- Closes the rear of a hollow arm-joint drive, holds its driver board down, and passes the joint's load to a bracket.
- 300 a year.
- Datum: the motor housing's rear face, 64 mm across, and the axis; angles from the supply socket.
- The housing's recess is 52 mm. The board's rear face lies 1.4 inside it, under a sponge ring 49 × 52 × 0.8 to be squeezed to 0.4.
- The socket is 17.2 wide and 2 high, 13.7 to 21.3 from the axis. Its plug goes in from the middle and must be reachable with the cap on.
- A turning magnet ring, 12 mm across, reaches 1.9 behind the datum. A 6.5 mm cable coupling passes through the centre.
- Bracket: pilot bore 24 mm, 2.2 deep; six M3 screws on 57 mm from 30° go through into the housing.
- Two more M3 threads in the housing, on the same 57 mm circle at 0° and 180°, are for the cap alone.
- Peak torque 30 N m. A bracket foot lies 34 mm from the axis.

Two pilots have to run true to each other here, the housing's recess and the bracket's bore. That makes a turned part, in 7075, with its holes and openings milled afterwards.

The rim enters the recess by 1.0 mm. The board lies 1.4 deep, so the sponge is squeezed to 0.4 while the cap itself seats metal to metal. The outer ring is 5 mm thick and solid, because the bracket's screws clamp through it: 30 N m on a radius of 28.5 mm is 1,050 N, shared by six.

Inside, the floor thins to 2.5 mm, with its inner face 0.6 behind the turning magnet ring. The centre hole is 16 mm. A window of 9.5 × 19 mm lays the plug open, and a slot leads its wires to the middle.

The cap's own two screws are sunk 3.2 mm, so the bracket lies flat over them. Their recesses run out through the rim.

CAD program (build123d, mm):

```python
"""Arm rear cap. z = 0 is the drive's output face; the motor housing's rear face, the datum, lies at z = -63, and the bracket's side looks toward -Z. The supply socket lies toward +X."""

import math
from types import SimpleNamespace
from build123d import *

THREADS = {2: (0.4, 2.4, 4.4, 3.8, 1.5), 2.5: (0.45, 2.9, 5, 4.5, 2), 3: (0.5, 3.4, 6, 5.5, 2.5), 4: (0.7, 4.5, 7.6, 7, 3), 5: (0.8, 5.5, 9.2, 8.5, 4), 6: (1, 6.6, 10.6, 10, 5), 10: (1.5, 11, 17, 16, 8)}
PLAY = 0.04
LEAD_IN = 0.3


def module(**sizes):
    m = SimpleNamespace(**{"kind": sizes["name"], "teeth": None, "mount": sizes["tie"], **sizes})  # mount: the thread of the six screws that hold it by its rear
    m.planetary, m.large = bool(m.teeth), m.stator > 70
    m.mesh = -m.ring - m.cup  # where the circular spline or fixed ring gear begins
    m.front = m.mesh - m.spline  # the motor housing's front face
    m.wall = m.front - SPIGOT  # the housing's floor and the rotor's bearing sleeve begin here
    m.room = m.wall - FLOOR  # the motor's room begins here
    m.sleeve_end = m.wall - m.sleeve
    m.stack_top = m.room - 1 - (m.winding - m.stack) / 2
    m.board = m.room - m.winding - 2  # the driver board's face toward the motor
    m.deck = m.board - BOARD_THICK  # and its face toward the cap
    m.end = m.board - 3  # the motor housing's rear face
    m.length = -m.end + m.tie + 2
    m.cap_hole = CAP_HOLE + (4 if m.tube > 10 else 0)
    m.magnet = m.tube + (4 if m.tube < 10 else 5)  # the output encoder ring's outside
    m.seal = (m.tube, m.tube + 4, 3)  # the lip seal between rotor shaft and cable tube
    m.hub = m.seal[1] + 3  # the rotor shaft's spigot for its encoder ring
    m.plug = XT60 if m.large else PICO_LOCK
    m.mouth = m.stator / 2 - 3.7 - m.plug.deep  # the supply socket opens here, toward the middle
    if m.planetary:  # the sun drives stepped planets, which roll in the fixed ring and turn a slightly smaller output ring
        sun, planet, stepped = m.teeth
        fixed, moving = sun + 2 * planet, sun + planet + stepped
        m.pitch, m.out_pitch, m.first_ratio = m.tooth * fixed, m.tooth * moving, 1 + fixed / sun
        m.ratio = round(m.first_ratio / (1 - fixed * stepped / (planet * moving)), 1)
        m.split = (m.wall - m.ring - m.boss) / 2  # between the two rows of teeth
        m.gear = f"compound planetary gear set, module {m.tooth}, sun {sun}, {m.planets} stepped planets {planet}/{stepped}, rings {fixed}/{moving}, case-hardened, {m.ratio:g} to 1, {m.peak} N m peak"
    return m


SPIGOT = 1.5
FLOOR = 6
CAP_PILOT = 24
CAP_HOLE = 16
BOARD_THICK = 1.6
BOARD_PAD = 0.4
PICO_LOCK = SimpleNamespace(name="Supply", sold_as="Pico-Lock 2.0 connector, 6 ways, 6.5 A each", wide=17.2, deep=7.6, high=2, grip=3, nose=4, grams=0.4)
XT60 = SimpleNamespace(name="Leg supply", sold_as="XT60PW connector, 30 A, 60 A peak", wide=15.5, deep=18.5, high=8.2, grip=8, nose=7, grams=3.5)
CAN_MOUTH = (18.5, 13)  # on the leg driver, beside the supply plug
ARM = module(name="Arm", od=64, pcd=57, tie=3, ring=10, race=44, pilot=20, out_pcd=32, out=4, seat=50, cup=18.5, spline=6, pitch=35.6, boss_bore=11, boss_pcd=17, boss_screw=3, boss_pin=(2.5, 8), boss=2.5, tube=8, bearing=(12, 18, 4), sleeve=15,
             stator=50, stack=8, winding=16, gap=35, rotor=26, scale=29, driver="Arm driver", ratio=-80, rated=10, peak=30, speed=280, grams=(140, 75, 78, 33), gear_grams=(75, 18, 27),
             motor="frameless torque motor 50 x 8, bore 26, 0.25 N m, 48 V", gear="strain wave reducer, high-torque flanged cup set 14, 80 to 1, 10 N m")


def spot(axis, u, v, w):
    return Vector({"x": (w, u, v), "y": (u, w, v), "z": (u, v, w)}[axis])


def polar(radius, angle, about=(0, 0)):
    return about[0] + radius * math.cos(math.radians(angle)), about[1] + radius * math.sin(math.radians(angle))


def circle_of(d, start=30, count=6, about=(0, 0)):
    return [polar(d / 2, start + k * 360 / count, about) for k in range(count)]


def rounded(*corners):
    """An outline through corners (u, v) or (u, v, radius): for each corner, the start, middle and end of its arc."""
    out = []
    for before, here, after in zip(corners[-1:] + corners[:-1], corners, corners[1:] + corners[:1]):
        p, radius = Vector(*here[:2]), here[2] if len(here) > 2 else 0
        a, b = (Vector(*before[:2]) - p).normalized(), (Vector(*after[:2]) - p).normalized()
        half = math.acos(max(-1, min(1, a.dot(b)))) / 2
        run = radius / math.tan(half)
        out.append((p + a * run, p + (a + b).normalized() * (radius / math.sin(half) - radius), p + b * run) if radius else (p,))
    return out


def wrapped(*circles):
    """An outline stretched anticlockwise round circles (u, v, radius); a negative radius makes a hollow, 0 a corner."""
    normals, out = [], []
    for a, b in zip(circles, circles[1:] + circles[:1]):
        normals.append(math.degrees(math.atan2(b[1] - a[1], b[0] - a[0]) - math.acos((a[2] - b[2]) / math.dist(a[:2], b[:2]))))
    for (u, v, radius), start, end in zip(circles, normals[-1:] + normals[:-1], normals):
        sweep = (end - start) % 360 if radius > 0 else -((start - end) % 360)
        out.append(tuple(Vector(*polar(radius, start + sweep * t, (u, v))) for t in ((0, 0.5, 1) if radius else (0,))))
    return out


def oblong(u0, u1, v0, v1, radius=0):
    return rounded((u0, v0, radius), (u1, v0, radius), (u1, v1, radius), (u0, v1, radius))


def sketch(axis, w, outline):
    arcs, edges = [[spot(axis, p.X, p.Y, w) for p in arc] for arc in outline], []
    for arc, following in zip(arcs, arcs[1:] + arcs[:1]):
        if len(arc) == 3:
            edges.append(Edge.make_three_point_arc(*arc))
        if (arc[-1] - following[0]).length > 1e-6:
            edges.append(Edge.make_line(arc[-1], following[0]))
    return Face(Wire(edges))


def rod(axis, a, b, d, at=(0, 0)):
    return Solid.make_cylinder(d / 2, abs(b - a), Plane(spot(axis, *at, min(a, b)), z_dir=spot(axis, 0, 0, 1)))


def pad(axis, a, b, outline, mode=Mode.ADD):
    extrude(sketch(axis, a, outline), abs(b - a), spot(axis, 0, 0, b - a).normalized(), mode=mode)


def pocket(axis, a, b, outline):
    pad(axis, a, b, outline, Mode.SUBTRACT)


def bore(axis, a, b, d, spots=((0, 0),)):
    add([rod(axis, a, b, d, at) for at in spots], mode=Mode.SUBTRACT)


def screw_holes(axis, a, b, thread, spots, seat=None):
    """Clearance holes from a to b, counterbored from a as far as seat."""
    bore(axis, a, b, THREADS[thread][1], spots)
    if seat is not None:
        bore(axis, a, seat, THREADS[thread][2], spots)


def chamfered(profile):
    """Points (radius, z) of a turned profile; a third number breaks that corner."""
    out = []
    for before, here, after in zip(profile[-1:] + profile[:-1], profile, profile[1:] + profile[:1]):
        p = Vector(*here[:2])
        out += [p + (Vector(*q[:2]) - p).normalized() * here[2] for q in (before, after)] if len(here) > 2 else [p]
    return [(round(p.X, 4), round(p.Y, 4)) for p in out]


def turned(profile):
    revolve(sketch("y", 0, rounded(*chamfered(profile))), Axis.Z)


def rear_cap_profile(m):
    """Its rim presses the pad on the driver board; its spigot is the pilot for a bracket."""
    rim, back, face, hole = m.stator / 2 + 1 - PLAY / 2, -m.length, m.deck - BOARD_PAD, m.cap_hole / 2
    return [(rim - 1.5, face), (rim, face, LEAD_IN), (rim, m.end), (m.od / 2, m.end), (m.od / 2, back, 0.5), (CAP_PILOT / 2 - PLAY / 2, back), (CAP_PILOT / 2 - PLAY / 2, back - 2, LEAD_IN), (hole, back - 2, LEAD_IN), (hole, back + 2.5, LEAD_IN), (rim - 1.5, back + 2.5)]


def lead_slot(hole):
    return oblong(0, CAP_PILOT / 2 + 5, -0.3 * hole, 0.3 * hole)


m = ARM

through, corner = (-m.length - 2, 2.5 - m.length), THREADS[m.tie][2] / 2
with BuildPart() as cap:
    turned(rear_cap_profile(m))
    pocket("z", *through, lead_slot(m.cap_hole))
    pocket("z", *through, oblong(CAP_PILOT / 2 + 0.5, m.mouth + m.plug.deep + 1.5 * m.large + 0.7, -9.5, 9.5, corner))
    if m.large:
        pocket("z", *through, oblong(CAP_PILOT / 2 + 0.5, CAN_MOUTH[0] + 6, -19, 19, corner))
    screw_holes("z", -m.length, m.end, m.mount, circle_of(m.pcd))
    screw_holes("z", -m.length, m.end, m.tie, circle_of(m.pcd, 0, 2), seat=m.end - 1.8)
    for angle in (0, 180):  # the heads' recesses are open to the rim
        pocket("z", -m.length, m.end - 1.8, wrapped((*polar(m.pcd / 2, angle), corner), (*polar(m.od / 2 + 5, angle), corner)))

result = cap.part
```
